Design the floor and rear panel that close a bench pump's case from below and carry its circuit board. 1,000 a year; the pump weighs 2.7 kg and gets wiped down.

Datum: panel's outer face, mid-width, floor's underside (x forward, y across, z up).
- Case sides: 3 mm thick, inner faces 220 mm apart, standing on the floor. Deck underside at z 67.
- M3 case screws at y 0 and ±80: through the rear rail at z 57, and up into the nose at x 164. The nose's flat underside, which the floor meets, runs from x 158 to 177. The folded nose may vary by 1 mm.
- Board on five M3 posts: x 7.5 at y -30, 29 and 86; x 86.5 at y -30 and 86.
- Socket openings (y, z, size): -16, 13.2, 13.5 × 12.5; 2 and 18, 11.2, 13.5 × 8.5; 57, 13.9, 28 × 11, with jack screws 33.3 apart.
- Also a snap-in switch, body 19 × 12.7, and an 8 mm power jack.

Four stick-on feet go underneath.

Floor and panel can be one sheet with one bend, so the sockets and the board posts are located from the same piece. I use 1 mm mild steel, laser cut, bent and powder coated. It is thin enough for the snap-in switch and takes pressed-in nuts and standoffs in 4.2 mm holes.

The panel must pass between the sides, so it is 219 mm wide. The floor must carry them, so it widens to 222 mm and laps 1 mm under each. The wider part starts 5 mm ahead of the panel's outer face, clear of the bend. The panel ends at z 64, 3 mm below the deck.

The nose varies by 1 mm, so the three front screws pass through slots with 2 mm between centres. The rear screws enter nuts pressed into the panel. The switch gets a 19.2 × 12.9 mm window above the sockets, and the jack an 8.4 mm hole beside them.

The model, in FreeCAD:

```python
"""Base. The panel's outer face is at x = -41 here and the floor's underside at z = 5; y = 0 is mid-width."""

import math

import FreeCAD as App
import Part
from FreeCAD import Vector

CASE_L, DECK_Z, REAR_X = 226, 74, -46
FOOT_H = 5
COVER_T, SIDE_T, BASE_T = 2, 3, 1
COVER_L = CASE_L - 2 * SIDE_T
RAIL_T = 5
PANEL_X, PANEL_TOP, PANEL_L = REAR_X + RAIL_T, DECK_Z - COVER_T - 3, COVER_L - 1
BASE_L, BASE_FRONT, BASE_STEP_X = 222, 135, PANEL_X + 5  # the sides stand on the floor, and the panel goes between them
BASE_LINE = [(BASE_FRONT, FOOT_H), (PANEL_X, FOOT_H), (PANEL_X, PANEL_TOP)]
BASE_RADII = [2 * BASE_T]
CASE_SCREW_YS, FRONT_SCREW_X, REAR_SCREW_Z, CASE_SLOT = (-80, 0, 80), 123, 62, 2  # the slots take up the folds' scatter
M3_CLEAR = 3.4
CLINCH_D = 4.2
BOARD_GAP, STANDOFF_H = 0.5, 6
BOARD_AT = (PANEL_X + BASE_T + BOARD_GAP, -35)
BOARD_T = 1.6
BOARD_HOLES = [(x, y) for x in (6, 85) for y in (5, 121)] + [(6, 64)]
BOARD_Z = FOOT_H + STANDOFF_H
PORTS = {"USB": (19, 5.6, 13.5, 12.5), "RS485 in": (37, 3.6, 13.5, 8.5), "RS485 out": (53, 3.6, 13.5, 8.5), "IO": (92, 6.3, 28, 11)}  # along the board, above it, cut-out
DSUB_PITCH = 33.3
DSUB_HOLE = 3.1
JACK_AT = (-58, 18)
JACK_HOLE = 8.4
PANEL_R = 0.3
SWITCH_AT, SWITCH_HOLE = (-15, 44), (19.2, 12.9)


def folded(line, radius, t):
    """The section of a sheet with one square fold: one face follows the line, the metal lies inside the fold."""
    start, corner, end = [Vector(x, 0, z) for x, z in line]
    u = (start - corner).normalize()
    v = (end - corner).normalize()
    centre = corner + (u + v) * radius
    middle = (u + v) * math.sqrt(0.5)
    inner = radius - t
    edges = [
        Part.LineSegment(start, centre - v * radius),
        Part.Arc(centre - v * radius, centre - middle * radius, centre - u * radius),
        Part.LineSegment(centre - u * radius, end),
        Part.LineSegment(end, end + u * t),
        Part.LineSegment(end + u * t, centre - u * inner),
        Part.Arc(centre - u * inner, centre - middle * inner, centre - v * inner),
        Part.LineSegment(centre - v * inner, start + v * t),
        Part.LineSegment(start + v * t, start),
    ]
    return Part.Face(Part.Wire([e.toShape() for e in edges]))


def floor_slot(x, y):
    """A cutter for a case screw's slot, along x."""
    a, r = CASE_SLOT / 2, M3_CLEAR / 2
    edges = [
        Part.LineSegment(Vector(-a, -r, 0), Vector(a, -r, 0)),
        Part.Arc(Vector(a, -r, 0), Vector(a + r, 0, 0), Vector(a, r, 0)),
        Part.LineSegment(Vector(a, r, 0), Vector(-a, r, 0)),
        Part.Arc(Vector(-a, r, 0), Vector(-a - r, 0, 0), Vector(-a, -r, 0)),
    ]
    face = Part.Face(Part.Wire([e.toShape() for e in edges]))
    return face.translated(Vector(x, y, FOOT_H)).extrude(Vector(0, 0, BASE_T))


def panel_hole(y, z, d):
    """A cutter for a round hole in the rear panel."""
    return Part.makeCylinder(d / 2, BASE_T, Vector(PANEL_X, y, z), Vector(1, 0, 0))


def panel_window(y, z, w, h):
    """A cutter for a window with rounded corners in the rear panel."""
    box = Part.makeBox(BASE_T, w, h, Vector(PANEL_X, y - w / 2, z - h / 2))
    return box.makeFillet(PANEL_R, [e for e in box.Edges if e.BoundBox.XLength > BASE_T / 2])


BOARD_POSTS = [(BOARD_AT[0] + x, BOARD_AT[1] + y) for x, y in BOARD_HOLES]
PANEL_WINDOWS = [(*SWITCH_AT, *SWITCH_HOLE), *[(BOARD_AT[1] + y, BOARD_Z + BOARD_T + z, w, h) for y, z, w, h in PORTS.values()]]
DSUB_AT = PANEL_WINDOWS[-1][:2]
DSUB_SCREWS = [(DSUB_AT[0] + way * DSUB_PITCH / 2, DSUB_AT[1]) for way in (-1, 1)]

section = folded(BASE_LINE, BASE_RADII[0], BASE_T)
base = section.translated(Vector(0, -PANEL_L / 2, 0)).extrude(Vector(0, PANEL_L, 0))
floor = Part.makeBox(BASE_FRONT - BASE_STEP_X, BASE_L, BASE_T, Vector(BASE_STEP_X, -BASE_L / 2, FOOT_H))
base = base.fuse(floor).removeSplitter()

cuts = [floor_slot(FRONT_SCREW_X, y) for y in CASE_SCREW_YS]
cuts += [Part.makeCylinder(CLINCH_D / 2, BASE_T, Vector(x, y, FOOT_H)) for x, y in BOARD_POSTS]

# rear panel
cuts += [panel_hole(y, REAR_SCREW_Z, CLINCH_D) for y in CASE_SCREW_YS]
cuts += [panel_hole(y, z, DSUB_HOLE) for y, z in DSUB_SCREWS]
cuts.append(panel_hole(*JACK_AT, JACK_HOLE))
cuts += [panel_window(*window) for window in PANEL_WINDOWS]

result = base.cut(cuts).removeSplitter()
Part.show(result)
```
